- Closes the outer end of a buffer well in a gel electrophoresis tank, and carries a terminal ledge outside.
- Datum: top of the well floor (z = 0), tank centre line (y = 0), ledge side of the wall (x = 0, inward positive).
- Side walls: inner faces at y = ±129. They overflow at z = 52.
- Ledge: joined at x = 0, from z = 47 to 55. It can take 100 N downward, 11 mm outside the wall.
- Lid: rests at z = 60 and may carry a 150 N palm.
- Electrode: two lugs cross above the wall at y = ±104 to ±124, undersides at z = 55. Inside, a sleeved wire hangs at x = 9 to 10 and must stay free.
- The wall must not overflow before the side walls do.
- Salt buffer at 0 to 55 °C, detergent, dilute bleach.
- 600 a year.

The wall has to support the lid and still let the electrode over, so its top is stepped. The middle 192 mm rises to the lid at 60 mm. Outside that it stops at 54.5 mm, which is 0.5 mm under the lugs and 2.5 mm above the side walls' overflow. The steps are at y = ±96, so they stay clear of the lugs even with their corner radii.

It is routed from 8 mm cast acrylic, 258 mm wide to fill the space between the side walls, and cemented on three edges. The cutter leaves a 3.5 mm radius in the two inside corners.

Eight millimetres gives a broad cement edge and leaves 1 mm to the sleeve. Water pushes with only 3.4 N. The ledge load is larger: 100 N at 15 mm from mid-wall, taken by just 50 mm of width, gives 1,500 / 533 = 2.8 MPa, which is low for acrylic.

The part in build123d (millimetres):

```python
"""End wall, drawn flat: x runs across the tank from its centre line, y up from the well floor, z from the inner face (0) to the ledge side (8)."""

from build123d import *

THICK = 8
SHEET = 6
CORNER = 3.5  # routed inside corners
ON_BASE = (Align.CENTER, Align.MIN)
TANK_W = 270
TANK_H = 85
FLOOR_Z = 11
WELL_Z, RIM_Z = FLOOR_Z + THICK, TANK_H - SHEET
INNER_W = TANK_W - 2 * SHEET
LEDGE_Z = 74
GAP_Y, GAP_Z = 96, LEDGE_Z - 0.5  # the end wall steps down under the electrode's lugs

with BuildPart() as wall:
    with BuildSketch() as face:
        Rectangle(INNER_W, GAP_Z - WELL_Z, align=ON_BASE)
        Rectangle(2 * GAP_Y, RIM_Z - WELL_Z, align=ON_BASE)
        fillet(face.vertices().group_by(Axis.Y)[1].sort_by(Axis.X)[1:3], CORNER)
    extrude(amount=THICK)

result = wall.part
```
